The top end of an ironworker's punching cylinder has to be closed for good. Depths are measured down from the barrel's upper face, with which the closure is flush.
- Barrel: bore 220 mm. A ledge at 40 mm is 226.2 mm across; from 35 mm up, the wall flares to 252 mm at the top, ready for a weld.
- Piston: its top must stop at 75 mm. Its top is a flat ring, 100 mm inside and 217 mm outside.
- Oil port: an 11 mm hole in the barrel's wall, centred at 65 mm, which must stay open with the piston against its stop.
- Pressure: 240 bar, so 912 kN upward. On the return stroke the piston can strike the stop with 543 kN.
- Lifting: the finished cylinder weighs about 350 kg, and its centre of gravity is 50 mm right of the axis.
- 300 a year.

A solid disc of S355, turned from a slice of bar, closes the barrel and can be welded to it. Its 226 mm rim sits on the barrel's ledge, which sets the depth before welding. Above the rim the edge tapers to 200 mm. With the barrel's flare that makes a V 35 mm deep, and the weld carries 912,000 / (π x 226 x 35) = 37 N/mm².

The disc is 55 mm thick. Taken as simply supported, it bends to 1.24 x 24 x (110 / 55)² = 119 N/mm² at its middle.

Below it stands a boss, 140 mm across and 20 mm high. This stops the piston at the right depth and leaves a ring of space round itself, so oil from the port can always reach the piston. The return force gives 543,000 / 7,540 mm² = 72 N/mm² on the contact ring.

An M16 thread for an eye bolt lies 50 mm off the axis, above the centre of gravity, so the cylinder hangs upright as it is fitted.

The model, in build123d:

```python
"""Punch cylinder cap. Heights run up from the machine's floor: the barrel's upper face lies at z = 1785, and x points right."""

from build123d import *

DOWN = (0, 0, -1)
CUT = Mode.SUBTRACT
PUNCH_STROKE = 80
PUNCH_RAISE = 40
PUNCH_BORE = 220
PUNCH_BARREL_Z = (1357, 1785)
PUNCH_GLAND_L = 163
PUNCH_PISTON_H = 90
STOP_H = 20
PUNCH_PISTON_Z = PUNCH_BARREL_Z[0] + PUNCH_GLAND_L + STOP_H + PUNCH_STROKE - PUNCH_RAISE
PUNCH_CAP_Z = PUNCH_PISTON_Z + PUNCH_PISTON_H + PUNCH_RAISE
CAP_WELD, CAP_SEAT = (35, 13), (5, 3)  # the cap lies on a ledge in the barrel, under a V for its weld: the V's depth and half its width, the ledge's depth and width
PUNCH_SLING_X = 50  # from the axis to the eye bolt over the cylinder's centre of gravity


def facing(at, z, x=None):
    """A place whose z axis points along z."""
    return Location(Plane(origin=at, z_dir=z, x_dir=x))


def outline(plane, corners):
    """A sketch from corners (u, v) or (u, v, radius)."""
    with BuildSketch(plane) as sketch:
        with BuildLine():
            Polyline(*[c[:2] for c in corners], close=True)
        make_face()
        for u, v, *radius in corners:
            if radius and radius[0]:
                fillet(sketch.vertices().sort_by_distance((u, v, 0))[0], radius[0])
    return sketch.sketch


def boss(points, along, diameter, length, mode=Mode.ADD):
    with Locations(*[facing(p, along) for p in points]):
        Cylinder(diameter / 2, length, align=(Align.CENTER, Align.CENTER, Align.MIN), mode=mode)


def drill(points, along, diameter, depth):
    boss(points, along, diameter, depth, CUT)


def turned(profile, mode=Mode.ADD):
    """Revolves a profile of (diameter, z) about z."""
    revolve(outline(Plane.XZ, [(d / 2, *rest) for d, *rest in profile]), Axis.Z, mode=mode)


CAP_ROOT_Z, CAP_RIM = PUNCH_BARREL_Z[1] - CAP_WELD[0], PUNCH_BORE + 2 * CAP_SEAT[1]
CAP_LEDGE_Z = CAP_ROOT_Z - CAP_SEAT[0]


def piston_stop(bore, stop, ledge):
    """A cap's profile inside the barrel: the boss stops the piston and leaves the port open."""
    return [(0, stop), (bore / 2 + 30, stop), (bore / 2 + 30, stop + STOP_H), (bore - 0.2, stop + STOP_H), (bore - 0.2, ledge)]


top = PUNCH_BARREL_Z[1]
with BuildPart() as cap:
    turned([*piston_stop(PUNCH_BORE, PUNCH_CAP_Z, CAP_LEDGE_Z), (CAP_RIM, CAP_LEDGE_Z), (CAP_RIM, CAP_ROOT_Z), (CAP_RIM - 2 * CAP_WELD[1], top), (0, top)])
    drill([(PUNCH_SLING_X, 0, top)], DOWN, 16, 34)  # for an eye bolt

result = cap.part
```
